Needed: 160,000 a year of a plain bearing for the rollers of a pool robot. It turns with the roller on a fixed stainless axle, under water and without grease.

Datum: the outer face of the housing.
- Axle 10 mm in diameter.
- Housing bore 14.0 mm and 8 mm long; behind it the space widens to at least 15 mm.
- Between the housing's face and the nearest fixed or neighbouring surface there are at least 2.2 mm. The bearing also takes the roller's end thrust there and must leave some play.
- Load up to 130 N across the axle, at 56 rpm.
- Fine sand gets in.
- It is pushed in by hand, stays in by itself and can be replaced.

Pool water is the only lubricant, so the material has to run on wet steel by itself. Acetal does. At 130 N on about 10 × 11 mm the pressure is 1.2 MPa, and the surface moves at 0.03 m/s, a light duty for it. The bore narrows, for the slide's draft, from 10.5 mm at the collar to 10.3 mm at the inner end, which leaves room for water and for fine sand to wash through. A new bush therefore bears first at its inner end, at more than this mean pressure, until it has worn in.

A barb behind the 8 mm seat holds the bush. It stands 0.33 mm proud of the housing bore all round, so the ring must close by 2π × 0.33 = 2.1 mm to pass. A slit of about 2.5 mm allows that, and gives water a way in.

The collar is 18 mm across and 1.5 mm thick. It takes the end thrust and leaves at least 0.7 mm of play.

Injection moulding makes the barb without a later cut: the mould parts along the axis, and a slide forms the bore.

The model, in FreeCAD:

```python
"""Bush. A slit, water-lubricated bush that clips into its seat; its collar takes the end thrust."""

import math
import FreeCAD as App
import Part
from FreeCAD import Vector

AXLE_D = 10
BUSH_D, BUSH_L, BUSH_COLLAR, BUSH_PLAY, BUSH_BARB, BUSH_SLIT = 14, 8, (18, 1.5), 0.3, 0.35, 2.4


def tan(degrees):
    return math.tan(math.radians(degrees))


def outline(points):
    """A flat face through the points."""
    return Part.Face(Part.makePolygon(points + points[:1]))


def turned(points):
    """The (r, z) profile revolved about z."""
    face = outline([Vector(x, 0, z) for x, z in points])
    return face.revolve(Vector(0, 0, 0), Vector(0, 0, 1), 360)


def bush_bore():
    bore, t = (AXLE_D + BUSH_PLAY) / 2, BUSH_COLLAR[1]
    return turned([(0, t), (bore + 0.6, t), (bore + 0.1, t - 0.5), (bore - 0.02, -BUSH_L - 2), (0, -BUSH_L - 2)])


def bush_slit():
    """A wedge from the axis out through the collar, which narrows by the draft toward the axis."""
    length, height = BUSH_COLLAR[0] / 2 + 1, 3 * BUSH_L
    outer = (BUSH_SLIT + 0.4) / 2
    inner = outer - length * tan(2)
    z = -height / 2
    face = outline([Vector(0, -inner, z), Vector(length, -outer, z), Vector(length, outer, z), Vector(0, inner, z)])
    return face.extrude(Vector(0, 0, height))


r, catch, (collar, t) = BUSH_D / 2 - 0.02, -BUSH_L - 0.15, BUSH_COLLAR
bush = turned([(0, t), (0, -BUSH_L - 2), (r - 0.4, -BUSH_L - 2), (r + BUSH_BARB, catch - 0.3), (r + BUSH_BARB, catch), (r, catch), (r, 0),
               (collar / 2, 0), (collar / 2, t)])
bush = bush.cut(bush_bore()).cut(bush_slit())

result = bush.removeSplitter()
Part.show(result)
```
